- Closes one side of a field robot's electronics box, and is the way in to fuse, plugs and computers. It must come off from outside, with the rest left standing.
- The side is a frame of 320 x 195 mm made of 15 mm members, so the opening is 290 x 165 mm. Each member has a slot along its middle that takes an M3 nut anywhere.
- A plate 4.5 mm high lies on each corner. From the corner its legs run 45 mm both ways, 15 mm wide, and a straight edge joins their inner ends at 45 degrees.
- Status lights inside should be visible.
- Full sun: it may warm by 35 K. Dust outside.
- No load but handling. Ten a year.

Visible lights ask for a clear pane, and a flat outline at ten a year suits the laser: 3 mm acrylic.

The pane lies on the outside of the frame. At 300 x 175 mm it laps 5 mm over the members all round. Its corners are cut off at 45 degrees and run 1 mm clear of the corner plates, so those stay on when the pane comes off. These gaps lie over the opening: left bare, each is a slit of 1 x 43 mm that lets dust straight into the box. So each cut edge of the pane gets a strip of soft EPDM foam tape along its whole length, 2 mm thick and 3 mm wide, which is squeezed against the plate. The screw holes let the pane sit up to 0.5 mm off centre, so a gap may measure 0.5 to 1.5 mm, and the strip fills it either way. A gap of 0.5 mm could close altogether at one corner and leave no room for a strip.

Six ears, 14 mm square, reach out to the slots' middle lines: two each above and below, 80 mm either side of the middle, and one halfway up each end. Six M3 screws with washers then free everything behind it.

Acrylic grows more than the aluminium frame: 305 mm x 47e-6 x 35 K = 0.5 mm between the end screws, or 0.25 mm at each. The 4 mm holes leave 0.5 mm round the screws. Inner and outer corners are rounded to 3 mm, since acrylic cracks from sharp ones.

CAD program (CadQuery, mm):

```python
"""Service panel. The right pane, screwed on from outside by six ears: the way to the fuse, the plugs and the computers.

x runs to the robot's rear and y up, from the robot's own origin: the frame's middle is at (-10, 232.5)."""

import math
import cadquery as cq

AXLE_PITCH = 150
SHEET = 2
SECTION_W = 70
SECTION_TOP = 101
TRAY_W = 66
SPACER_L = (AXLE_PITCH - SECTION_W - TRAY_W) / 2
PILLAR_L = 25
DECK_Z = SECTION_TOP + PILLAR_L + SHEET
PROFILE = 15
BOX_H = 195
BOX_FRONT = -170
BOX_REAR = 150
BOX_Z = DECK_Z + SPACER_L
BOX_TOP, BOX_L, BOX_Y = BOX_Z + BOX_H, BOX_REAR - BOX_FRONT, (BOX_FRONT + BOX_REAR) / 2
RAIL_ZS = (BOX_Z + PROFILE / 2, BOX_TOP - PROFILE / 2)
POST_YS = (BOX_FRONT + PROFILE / 2, BOX_REAR - PROFILE / 2)
BRACKET_L = 45
PANEL_T = 3
PANE_INSET, PANE_GAP, PANE_EAR, PANE_HOLE, PANE_SCREW_Y = 10, 1, 14, 4, 80  # the holes leave the screwed pane room to grow; 2 mm foam tape on the cut corners fills the gap to the corner plates
PANE_SCREWS = [(BOX_Y + y, z) for y in (-PANE_SCREW_Y, PANE_SCREW_Y) for z in RAIL_ZS]
PANE_POST_SCREWS = [(y, BOX_Z + BOX_H / 2) for y in POST_YS]

ears = (
    cq.Workplane("XY")
    .pushPoints(PANE_SCREWS + PANE_POST_SCREWS)
    .rect(PANE_EAR, PANE_EAR)
    .extrude(PANEL_T)
)

pane = (
    cq.Workplane("XY", origin=(BOX_Y, BOX_Z + BOX_H / 2, 0))
    .rect(BOX_L - 2 * PANE_INSET, BOX_H - 2 * PANE_INSET)
    .extrude(PANEL_T)
    .edges("|Z")
    .chamfer(BRACKET_L + PROFILE + PANE_GAP * math.sqrt(2) - 2 * PANE_INSET)
    .union(ears)
    .edges("|Z")
    .fillet(3)
    .faces(">Z")
    .workplane(origin=(0, 0, 0))
    .pushPoints(PANE_SCREWS + PANE_POST_SCREWS)
    .hole(PANE_HOLE)
)

result = pane
```
